We need the plate that closes the lower end of a gripper's air cylinder at 8 bar. Heights start at its outer face, which lies flat on an adapter plate. The body's underside is at 4 mm, with a bore mouth of 45 mm, 1.3 deep. The piston's 20 mm hub lands at 3.5 mm with 1,110 N. Six M3 threads wait in the body on a 54 mm circle, 20° either side of 60, 180 and 300°.

A rubber gasket, 1 thick, 1.1 wide and 45.5 in bore, has 6 mm eyes round air drillings at radius 25.8, at 100 and 140°. The 100° air must reach the cylinder; both drillings may also be fed from the plate or shut with M3 screws. Let through M6 bolts (radius 28; 0, 120, 240°) and 4 mm dowels (radius 28; 20, 260°), which locate the body. The body is 64 mm across here, with flats 30 mm from the axis at 60, 180 and 300°; at radius 32.3 on each, an M8 sensor and its cable need a 12 mm way. A 4 mm magnetic switch slides in from below, with its lead, into the body's C-slot (4.2 mm; radius 26.8, 215°), whose mouth faces 240°. Yearly need: 300.

I turn this from 7075-T6 on a holding stub, mill and drill it, face it off and hard anodise it. A spigot of 44.94 mm, 1.2 high, centres it in the mouth. A 3 mm gap through the spigot at 100° lets the air in under the piston.

The gasket lies in a groove 0.75 deep, so it is squeezed by 25% while cover and body meet metal to metal. The spigot is the groove's inner wall. The outer wall, at 48.5 mm, backs the rubber against the pressure; it is only 0.55 mm thick at the bolt holes and 0.49 mm at the magnetic switch's way.

At 8 bar the six screws share about 1,430 N, 238 N each. Their heads are countersunk 0.2 mm under the face so the adapter plate seats flat. Dowel holes are 4.2 mm, because the dowels must locate in the body and not here. The two air holes take M3 threads.

The model, in build123d:

```python
"""Base cover."""

import math
from build123d import *

JAW_ANGLES = (60, 180, 300)
FLANK_ANGLES = (0, 120, 240)
FRONT, BACK = 240, 120  # the side with the magnetic switch; the side with the air drillings
CYLINDER_D = 64
BASE_T = 4
EDGE = 0.3  # broken edges
BOLT_R = 28
BOLT_CLEAR_D = 6.4
DOWEL_R = 28
DOWEL_D = 4
DOWEL_ANGLES = (20, 260)
SWITCH_Y = -11.2
SWITCH_W = 6
SWITCH_FLOOR = 25.8
KEYHOLE_X = 24.4
KEYHOLE_D = 4.2
KEYHOLE_WAY = 4.4  # carries the C-slot on through the base cover; it ends flush with the slot, outside the wall of the gasket's groove
MOUTH_D = 45
HUB_Z = 3.5
OPEN_PORT, CLOSE_PORT = BACK - 20, BACK + 20  # angles of the air drillings; the first leads under the piston
AIR_R = 25.8
SPIGOT_H, SPIGOT_BORE, SPIGOT_PLAY, SPIGOT_GAP = 1.2, 40, 0.06, 3
GROOVE_D, GROOVE_EYE_D, GROOVE_DEPTH = 48.5, 7.2, 0.75  # backs the gasket all round, squeezes it by 25% and is filled to 82%; cover and body meet metal to metal
BASE_SCREW_R = 27
BASE_SCREW_ANGLES = [a + side * 20 for a in JAW_ANGLES for side in (-1, 1)]
SINK = 0.2  # countersunk heads lie this far under their face
M3, M3_CLEAR = 3, 3.4
SENSOR_X = 32.3
SENSOR_WAY_D = 12
CLAMP_FLAT = 30
SUNK_HEADS = {3: (6.72, 1.86, 2), 5: (11.2, 3.1, 3)}  # ISO 10642
UP = (Align.CENTER, Align.CENTER, Align.MIN)
OUTWARD = (Align.MIN, Align.CENTER)


def polar(radius, angle):
    return radius * math.cos(math.radians(angle)), radius * math.sin(math.radians(angle))


def ring_of(radius, angles, z=0):
    return [(*polar(radius, a), z) for a in angles]


def turned(angles):
    return [Rot(0, 0, a) for a in angles]


def base_notches():
    """Flats and cable ways under the sensor clamps, shared by body and base cover."""
    with BuildSketch() as notches:
        with Locations(*turned(JAW_ANGLES)):
            with Locations((CLAMP_FLAT, 0)):
                Rectangle(10, 30, align=OUTWARD)
            with Locations((SENSOR_X, 0)):
                Circle(SENSOR_WAY_D / 2)
    return notches.sketch


def gasket_groove():
    """The outer wall of the gasket's groove in the base cover."""
    with BuildSketch() as groove:
        Circle(GROOVE_D / 2)
        with Locations(*ring_of(AIR_R, (OPEN_PORT, CLOSE_PORT))):
            Circle(GROOVE_EYE_D / 2)
    return groove.sketch


notches, groove = base_notches(), gasket_groove()
seat, top, spigot = BASE_T - GROOVE_DEPTH, BASE_T + SPIGOT_H, (MOUTH_D - SPIGOT_PLAY) / 2
with BuildPart() as cover:
    with BuildSketch(Plane.XZ):
        Polygon((0, 0), (CYLINDER_D / 2 - EDGE, 0), (CYLINDER_D / 2, EDGE), (CYLINDER_D / 2, BASE_T), (spigot, BASE_T),
                (spigot, top - EDGE), (spigot - EDGE, top), (SPIGOT_BORE / 2, top), (SPIGOT_BORE / 2, HUB_Z), (0, HUB_Z), align=None)
    revolve(axis=Axis.Z)
    with BuildSketch(Plane.XY.offset(seat)):
        add(groove)
        Circle(spigot, mode=Mode.SUBTRACT)
    extrude(amount=GROOVE_DEPTH, mode=Mode.SUBTRACT)
    extrude(notches, amount=top, mode=Mode.SUBTRACT)
    with BuildSketch():  # the way for the magnetic switch and its lead
        for start, width in ((SWITCH_FLOOR, SWITCH_W), (KEYHOLE_X - KEYHOLE_D / 2, KEYHOLE_WAY)):
            with Locations(Rot(0, 0, FRONT) * Pos(start, SWITCH_Y)):
                SlotOverall(20, width, align=OUTWARD)
    extrude(amount=top, mode=Mode.SUBTRACT)
    with BuildSketch(Plane.XY.offset(seat)):  # lets the air through the spigot
        with Locations(Rot(0, 0, OPEN_PORT) * Pos((AIR_R + SPIGOT_BORE / 2) / 2, 0)):
            SlotCenterToCenter(AIR_R - SPIGOT_BORE / 2, SPIGOT_GAP)
    extrude(amount=top, mode=Mode.SUBTRACT)
    for d, radius, angles in ((BOLT_CLEAR_D, BOLT_R, FLANK_ANGLES), (DOWEL_D + 0.2, DOWEL_R, DOWEL_ANGLES), (M3, AIR_R, (OPEN_PORT, CLOSE_PORT))):
        with Locations(*ring_of(radius, angles)):
            Cylinder(d / 2, top, align=UP, mode=Mode.SUBTRACT)
    with Locations(*[Pos(at) * Rot(180, 0, 0) for at in ring_of(BASE_SCREW_R, BASE_SCREW_ANGLES)]):
        CounterSinkHole(M3_CLEAR / 2, SUNK_HEADS[M3][0] / 2 + SINK, top, 90)

result = cover.part
```
